- Carries the fixed contact of a vacuum interrupter and leads its current out through the end cap to the upper terminal.
- Datum: outer face of the end cap.
- End cap: stainless, 1.5 mm thick, with a 34 mm hole. The joint must hold vacuum for life.
- Contact: back face 74 mm below, with a recess 20 mm across and 4 mm deep.
- Terminal: flat seat 48 mm above, about 30 x 40 mm, with a 13.5 mm hole. An M12 screw comes down through it and reaches 37 mm below the seat.
- Current: 1,250 A steadily, 25 kA for 4 s.
- Force: the moving contact presses upward with 2,200 N.
- It passes through a vacuum furnace with cap and contact; later its upper part is cast in epoxy.
- Needed: 3,600 a year.

One piece of copper from contact to terminal saves a joint in the current's way. It is oxygen-free, since more than half its length stands in the vacuum, and turned, since every step is round.

The shaft is 30 mm: 1,250 / 707 = 1.8 A/mm². In a fault it warms by 35.4² x 4 s x 1.75e-5 / 3.45e-3 = 25 K. A 19.9 mm spigot, 3.9 mm long, centres the contact.

A 33.9 mm land fits the cap's hole with 0.05 mm all round for the braze. Above it the head widens to 40 mm, and its shoulder lies on the cap. That sets the height and gives the braze a second, flat face.

On the terminal's seat the head touches with about 920 mm², or 1.4 A/mm². This face is silvered after brazing. The furnace leaves the copper soft, so the M12 thread is 40 mm deep and the screw holds over three diameters. The hole ends 3 mm above the cap, and can't open the vacuum.

The model, in CadQuery:

```python
"""Fixed stem. z = 0 is the foot of the breaker's pole; the end cap's outer face is at z = 378 (BOTTLE_TOP)."""

import cadquery as cq

LOWER_Z = 167
TERMINAL_GAP = 275
UPPER_Z = LOWER_Z + TERMINAL_GAP
BOTTLE_Z = 196
CAP_H = 10
CAP_HOLE = 34
CERAMIC_H = 80
RING_T = 2
RING_Z = BOTTLE_Z + CAP_H + CERAMIC_H
BOTTLE_TOP = RING_Z + RING_T + CERAMIC_H + CAP_H
CONTACT_Z = 294
CONTACT_T = 10
SPIGOT_D = 20
SPIGOT_L = 4
STEM_THREAD = 12
FIXED_THREAD_L = 40
UPPER_PAD = UPPER_Z - 16

seat = CONTACT_Z + CONTACT_T
stem = (
    cq.Workplane("XY", origin=(0, 0, seat - SPIGOT_L + 0.1))
    .circle((SPIGOT_D - 0.1) / 2)
    .extrude(SPIGOT_L - 0.1)
    .faces(">Z")
    .workplane()
    .circle(30 / 2)
    .extrude(BOTTLE_TOP - 4 - seat)
    .faces(">Z")
    .workplane()
    .circle((CAP_HOLE - 0.1) / 2)
    .extrude(4)
    .faces(">Z")
    .workplane()
    .circle(40 / 2)
    .extrude(UPPER_PAD - BOTTLE_TOP)
    .faces("<Z or >Z")
    .edges()
    .chamfer(0.3)
    .faces(">Z")
    .workplane()
    .hole(10.2, FIXED_THREAD_L + 5)
    .faces(">Z")
    .workplane()
    .hole(STEM_THREAD, FIXED_THREAD_L)
)

result = stem
```
